When a sprung drive wheel rises too far, a rigid stop on its swinging plate must meet a rubber buffer. Heights are from the plate's upper face, with the plate level. The plate turns about an axis 192 mm below that face. The stop stands on the plate 433 mm in front of the axis. The buffer, 50 mm in diameter, hangs fixed with its flat lower face at 105 mm, centred 423 mm in front of the axis. Contact must begin when the plate has turned up by 2°. Coil springs on both sides leave 58 mm between them. Allow for blows of 5 kN. 24 a year are needed.

Only the length matters closely here. At 2° the leading edge of a 25 mm post has risen by (433 + 12.5) × sin 2° = 15.5 mm, so the post is cut to 89.6 mm. The same turn carries its top about 10 mm back, so it meets the buffer at the middle although it stands off centre at rest.

Bright round bar in S355 needs only a saw cut at each end and tumbling. With 25 mm diameter it leaves about 16 mm to the springs on each side for the weld and for dirt. A blow of 5 kN makes 10 MPa in the steel. The same pressure acts on the buffer, since the post covers only a quarter of its face, so the buffer is to be looked at for marks in service.

CAD program (build123d, mm):

```python
"""Bump post."""

import math
from functools import cache
from build123d import *

TURRET_TOP = 281
SPOT_FACE = 1
STOP_D = 25
RING_Z = TURRET_TOP
RING_FLOOR = 6
SLEW = (90, 210, 25)  # crossed roller bearing CRBF9025AT
SLEW_Z = RING_Z + RING_FLOOR
KING_Z = SLEW_Z + SLEW[2]
KING_FLANGE = 16
SWING_Z, SWING_T, SWING_RANGE = KING_Z + KING_FLANGE - SPOT_FACE, 20, (-1.5, 2)  # the wheel drops 6 and rises 8 to rubber stops, from where the empty vehicle stands
SWING_TOP = SWING_Z + SWING_T
PIVOT_Y = 235
PIVOT_Z = 155
SPRING_X = -40
SPRING_Y = -188
SPRING_FITTED = 135
SPRING_TOP = SWING_TOP + SPRING_FITTED
CAP_T = 10
BUFFER_H = 40
BUMP_AT = (SPRING_X, SPRING_Y - 10)
BUMP_RISE = (PIVOT_Y - BUMP_AT[1] + STOP_D / 2) * math.sin(math.radians(SWING_RANGE[1]))
BUMP_H = round(PIVOT_Z - SWING_TOP + (SPRING_TOP + CAP_T - BUFFER_H - PIVOT_Z - BUMP_RISE) / math.cos(math.radians(SWING_RANGE[1])), 1)


def rounds(diameter, z0, z1, points=((0, 0),), plane=Plane.XY, mode=Mode.ADD):
    """Extrudes a circle at each point from z0 to z1 above a plane."""
    with BuildSketch(plane.offset(z0)) as sketch:
        with Locations(*[tuple(p) for p in points]):
            Circle(diameter / 2)
    extrude(sketch.sketch, amount=z1 - z0, dir=plane.z_dir, mode=mode)


@cache
def make_bump_post():
    with BuildPart() as part:
        rounds(STOP_D, 0, BUMP_H)
    return part.part


result = make_bump_post()
```
